We need the upright at the front of a server rack's bay, on either side. Base and roof are 2,016 mm apart and our brake takes 1,250, so each upright is two equal lengths, butted: four a rack, 2,000 a year.

Take x from the rack's centre plane, y from its front, z from each ledge. Ledges come every 48 mm, the lowest 494 below a length's middle.
- Chassis slide along x = 269.5. Their latches need windows 14 deep and 18 high, from y = 207, centred on z = 14.
- Ledge rails: web outside at x = 276.5 from y = 254 back; M6 thread-forming screw at y = 270, z = 14; supporting tab 12 x 2 at y = 208 to 220, top at z = 0.
- A 35 mm top beam meets the inner face from y = 195. Braces butt at y = 295.
- The next rack starts at x = 300.

Each upright carries up to 3.4 kN. Data cables are tied to it.

One punched and folded piece can do all of this, with every hole taken from one datum. I use 2 mm S355, bent at 3 mm inside.

The web lies at x = 269.5 as far as y = 235, which gives the beam a flat seat from y = 200. The beam's front face lies over the post's bend, so the weld there must fill a gap of up to 5 mm. Then the web steps out by 7 mm at 30 degrees, done by y = 247, before the rail's web begins. The front flange has a 30 mm lip that stiffens the post sideways.

A length of 1,008 mm is exactly 21 levels, so the rows are symmetrical about its middle. I punch a 14 x 3 slot for the rail's tab both below and above each window. The piece then works either way up, and one shape serves both sides.

Drawn collars add 1.5 mm of thread for the M6 screws. Holes of 4.8 mm in the front flange, at every second level, take cable ties. At a window row about 284 mm2 is left, so 3.4 kN makes 12 MPa.

CAD program (CadQuery, mm):

```python
"""Front post. Alike at both ends, so that one piece serves either side."""

from math import radians, tan
import cadquery as cq

SIDES = (-1, 1)
WIDTH = 600
HEIGHT = 2100
OU = 48
BAY = 539
FLOOR, FIRST_LEDGE = 82, 92
FRONT = 195  # the cable zone lies before it
LATCH = FRONT + 12
WINDOW = (14, 18)
ROW = 14  # windows and rail screws, above each ledge
SIDE = BAY / 2
FRAME_T = 2
CEILING = HEIGHT - FRAME_T
POST_L = (CEILING - FLOOR) / 2  # two lengths, butt-welded, as the brake is 1250 long
RECESS, JOGGLE = 7, 30
POST_OUT = WIDTH / 2 - 2 * FRAME_T
POST_LIP = 30  # against sway
POST_RADIUS = 1.5 * FRAME_T  # inside the bends of S355
FRONT_POST = (FRONT, 295)
FRONT_STEP = 235
LACING_D = 4.8  # push-in ties hold data cables to the post
RAIL_T = 2
RAIL_SCREW_Y = 270
NOSE_Y = LATCH + 1
NOSE_L = 12
NOSE_SLOT = 3
PILOT = 5.4  # drawn collar for a thread-forming M6
COLLAR = 1.5  # height


def ledge(unit):
    return FIRST_LEDGE + (unit - 1) * OU


POST_ROWS = [ledge(k + 1) - FLOOR - POST_L / 2 for k in range(round(POST_L / OU))]  # ledges, from a length's middle
POST_SCREWS = [(RAIL_SCREW_Y, z + ROW) for z in POST_ROWS]


def across(x):
    return cq.Workplane("YZ", origin=(x, 0, 0))


def facing(y):
    return cq.Workplane("XZ", origin=(0, y, 0))


def bend(body, corners, r):
    """Rounds the upright edges that stand at the given corners."""
    edges = [body.edges(cq.selectors.NearestToPointSelector((x, y, 0))).val() for x, y in corners]
    return body.newObject(edges).fillet(r)


def lipped_channel():
    """A post's length: its web steps into the rails' recess, and the deeper flange has a lip."""
    t = FRAME_T
    y0, y1 = FRONT_POST
    x0, x1 = SIDE, SIDE + RECESS
    flange_end = POST_OUT - t / 2
    step_end = FRONT_STEP + RECESS / tan(radians(JOGGLE))
    mitre = t / 2 * tan(radians(JOGGLE / 2))
    outer = [
        (POST_OUT, y0 + POST_LIP),
        (POST_OUT, y0),
        (x0, y0),
        (x0, FRONT_STEP + mitre),
        (x1, step_end + mitre),
        (x1, y1),
        (flange_end, y1),
    ]
    inner = [
        (POST_OUT - t, y0 + POST_LIP),
        (POST_OUT - t, y0 + t),
        (x0 + t, y0 + t),
        (x0 + t, FRONT_STEP - mitre),
        (x1 + t, step_end - mitre),
        (x1 + t, y1 - t),
        (flange_end, y1 - t),
    ]
    body = cq.Workplane("XY", origin=(0, 0, -POST_L / 2)).polyline(outer + inner[::-1]).close().extrude(POST_L)

    # the web's second bend turns the other way
    body = bend(body, [*outer[1:4], inner[4], outer[5]], POST_RADIUS + t)
    body = bend(body, [*inner[1:4], outer[4], inner[5]], POST_RADIUS)

    lacing = [((SIDE + POST_OUT) / 2, z + ROW) for z in POST_ROWS[::2]]
    return body.cut(facing(y0).pushPoints(lacing).circle(LACING_D / 2).extrude(4, both=True))


def windows(points, w, h):
    return across(SIDE).pushPoints(points).rect(w, h).extrude(4, both=True)


seat = ROW + RAIL_T - NOSE_SLOT / 2
post = (
    lipped_channel()
    .cut(windows([(LATCH + WINDOW[0] / 2, z + ROW) for z in POST_ROWS], *WINDOW))
    .cut(windows([(NOSE_Y + NOSE_L / 2, z + ROW + s * seat) for z in POST_ROWS for s in SIDES], WINDOW[0], NOSE_SLOT))
)

# Drawn collars that stand on the web, inside the post
web = across(SIDE + RECESS + FRAME_T)
post = post.union(web.pushPoints(POST_SCREWS).circle((PILOT + FRAME_T) / 2).extrude(COLLAR))
post = post.cut(web.pushPoints(POST_SCREWS).circle(PILOT / 2).extrude(4, both=True))

result = post
```
